- Job: top edge of the right-hand side rail of a generator skid; the canopy's side wall is bolted down on it.
- Datum: ground, the skid's outer side, the middle of its length.
- Top face at 340 high. The rail's upright web has its outer face 86 in from the outer side; the cap is joined to it.
- End plates close the skid, with inner faces at ±1326.
- Wall bolts M8, 27 in from the outer side, at −1230, −930, −750, −320, 120, 550, 890, 1060 and 1230. Their nuts are put on by hand from below.
- A lifting post stands partly on the inner edge, from −140 to −60, and pulls up with 14 kN at a proof lift.
- Ribs at ±278 and ±833 meet it from below.
- Canopy weight: 385 kg, shared with the other side and the ends.
- Outdoors, in rain. 300 a year.

The cap has to be a flat seat, a stiff edge and still leave a hand's way to nine nuts. I fold it from 4 mm S235 as an angle: a flange 86 wide, which ends on the web's outer face for the weld, and a lip 115 deep down the outer side. The lip stiffens the free edge, where the wall stands. Below it more than 200 mm stay open, enough for a hand and a spanner.

It is 2652 long and so fills the space between the end plates. The holes are plain 9 mm rounds. At 27 from the outer side, an M8 flange nut 18 across stays 10 clear of the bend, which ends 8 in. One laser-cut blank and one fold make the part; it is welded to the rail and coated with it.

CAD program (CadQuery, mm):

```python
"""Right rail cap."""

import cadquery as cq

LENGTH = 2660
END = LENGTH / 2
SKID_H = 340
CLEAR = {4: 4.5, 5: 5.5, 6: 6.6, 8: 9, 10: 11, 12: 13.5}  # clearance holes, ISO 273 medium
SKID_T = 4
RAIL_W = 90
RAIL_LIP = 115
LIFT_Y = -100
BOLT_IN = 27  # the panel bolts' line behind the skin
INTAKE_BOLTS = (100, 400)
DISCHARGE_BOLTS = (100, 270, 440)
BEAM_BOLTS = (-650, -220, 220, 650)
SIDE_BOLTS = [*(y - END for y in INTAKE_BOLTS), *(LIFT_Y + y for y in BEAM_BOLTS), *(END - y for y in DISCHARGE_BOLTS)]

# The rail's top flange with its deep lip; the walls are bolted to it.
# The inside bend radius is SKID_T, the outside one twice that.
cap = (
    cq.Workplane("XZ")
    .moveTo(SKID_T - RAIL_W, SKID_H)
    .lineTo(-2 * SKID_T, SKID_H)
    .tangentArcPoint((0, SKID_H - 2 * SKID_T), relative=False)
    .lineTo(0, SKID_H - RAIL_LIP)
    .lineTo(-SKID_T, SKID_H - RAIL_LIP)
    .lineTo(-SKID_T, SKID_H - 2 * SKID_T)
    .tangentArcPoint((-2 * SKID_T, SKID_H - SKID_T), relative=False)
    .lineTo(SKID_T - RAIL_W, SKID_H - SKID_T)
    .close()
    .extrude(END - SKID_T, both=True)
)

bolt_holes = (
    cq.Workplane("XY", origin=(0, 0, SKID_H))
    .pushPoints([(-BOLT_IN, y) for y in SIDE_BOLTS])
    .circle(CLEAR[8] / 2)
    .extrude(-SKID_T)
)

result = cap.cut(bolt_holes)
```
